A telescope cylinder thrusts along a boom through a 20 mm pin, and this piece carries one end of that pin and leads half of the 37.3 kN into the side of a steel collar round the boom tube; one per machine, 60 a year. Below the pin's axis, a saddle plate flush with the collar's side, to which this piece is welded as well, reaches from 42 to 62 mm, the collar's flat side starts at 82 mm, and a screw's washer begins at 106 mm. Along the boom the collar runs from 30 mm behind the pin to 25 mm ahead of it, and the pin's 48 mm head lies against the outer face and is kept by an M6 screw 17 mm from the axis, on the collar's side.

The thrust bends this piece like a short post that is held at the saddle's top, 42 below the pin. 18.7 kN × 42 mm is 0.78 kN m. A 12 mm plate about 49 wide there has a modulus of 4.8 cm³, so it sees some 160 MPa. S355 stands that with a factor of about 2.2, and it welds to the saddle and the collar.

The plate is flat and laser-cut, 50 wide at the foot, so that it ends flush with the collar's front edge. It reaches 100 below the pin: that gives 18 mm of overlap on the collar's flat side for the welds and stops 6 short of the washer. The top is rounded at 24 round the 20 mm hole, to match the pin's head. A tapped M6 hole, 17 below the pin, takes the keeper screw.

The model, in CadQuery:

```python
"""Collar cheek."""

import math
import cadquery as cq

RAM_Z = 305
RAM_PIN = 20
RAM_LUG_R = 24
ANCHOR_T = 12
ANCHOR_HALF = 25
ANCHOR_FOOT = 205
KEEPER = 7


def sin(degrees):
    return math.sin(math.radians(degrees))


def cos(degrees):
    return math.cos(math.radians(degrees))


def bearing_to(a, b):
    return math.degrees(math.atan2(b[1] - a[1], b[0] - a[0]))


def reached(start, length, degrees):
    return (start[0] + length * cos(degrees), start[1] + length * sin(degrees))


def keeper(pin, centre=(0, 0), degrees=0):
    """Where the screw stands that keeps a pin in its place."""
    return reached(centre, pin / 2 + KEEPER, degrees)


def ram_lug(high, half, t):
    run = bearing_to((half, -high), (0, 0)) - math.degrees(math.asin(RAM_LUG_R / math.hypot(half, high)))
    x, y = reached((0, 0), RAM_LUG_R, run - 90)
    return (
        cq.Workplane("XY")
        .moveTo(-half, -high)
        .lineTo(half, -high)
        .lineTo(x, y)
        .threePointArc((0, RAM_LUG_R), (-x, y))
        .close()
        .extrude(t)
        .faces(">Z")
        .workplane(origin=(0, 0, 0))
        .hole(RAM_PIN)
    )


cheek = (
    ram_lug(RAM_Z - ANCHOR_FOOT, ANCHOR_HALF, ANCHOR_T)
    .faces(">Z")
    .workplane(origin=(0, 0, 0))
    .pushPoints([keeper(RAM_PIN, degrees=-90)])
    .hole(6)
)

result = cheek
```
